A round slicing blade needs a true seat on its spindle and a positive drive, yet must come off every day by one central screw. The spindle is 15.97 mm in diameter with a 5 mm key that stands 2 mm proud; from its shoulder, the blade's back lies 14 mm forward. The blade has a 16 mm bore, a 48 mm hub and three 4.3 mm holes on a 28 mm circle, one of them opposite the key, and a fixed guard with a 50 mm bore surrounds the seat. Expect 2,000 rpm, 1.3 N m at most, meat juice and salt; 150 are made yearly.

The blade runs as true as the face behind it, so this is a turned disc in 304, 14 mm thick, with its faces square to a 16 mm bore. The outside is 48 mm: it backs the blade's whole hub and leaves 1 mm to the guard, too little for all but the thinnest strips to wind in.

Torque comes in by the key, in a broached keyway that reaches 10.3 mm from the axis and clears the key's top by 0.3 mm. It goes out by a 4 mm pin, pressed into a 3.97 mm reamed hole at 14 mm radius, opposite the keyway where the ring is whole. The pin carries 1.3 / 0.014 = 93 N, about 7 MPa in shear. One pin is enough, and it leaves the blade's other two holes free for a spanner that holds the blade while its screw is turned.

The part in OpenSCAD (millimetres):

```openscad
// Blade flange. z runs along the spindle's axis, away from the blade: the spindle's shoulder is at -196, and the blade's back at -210. The key is on the +x side.

$fn = 96;

NOSE_END = -194;
BLADE_SEAT = -210;
BLADE_BORE = 16;  // DIN 6885 A
BLADE_KEY = 5;
BLADE_KEYWAY_TOP = 10.3;
BLADE_HUB = 48;
BLADE_PCD = 28;
PIN_GRIP = 0.03;
SPINDLE_SHOULDER = NOSE_END - 2;
BLADE_PIN = [-BLADE_PCD / 2, 0];  // takes the driving pin
eps = 0.01;

// A turned sleeve with a lead-in chamfer on each corner.
module sleeve(bore, d, z0, z1, edge = 0.5) {
    rotate_extrude()
        polygon([
            [bore / 2 + edge, z0], [d / 2 - edge, z0],
            [d / 2, z0 + edge], [d / 2, z1 - edge],
            [d / 2 - edge, z1], [bore / 2 + edge, z1],
            [bore / 2, z1 - edge], [bore / 2, z0 + edge]
        ]);
}

difference() {
    sleeve(BLADE_BORE, BLADE_HUB, BLADE_SEAT, SPINDLE_SHOULDER);

    // keyway
    translate([0, -BLADE_KEY / 2, BLADE_SEAT - eps])
        cube([BLADE_KEYWAY_TOP, BLADE_KEY, SPINDLE_SHOULDER - BLADE_SEAT + 2 * eps]);

    // driving pin's hole
    translate([BLADE_PIN[0], BLADE_PIN[1], BLADE_SEAT - eps])
        cylinder(d = 4 - PIN_GRIP, h = SPINDLE_SHOULDER - BLADE_SEAT + 2 * eps);
}
```
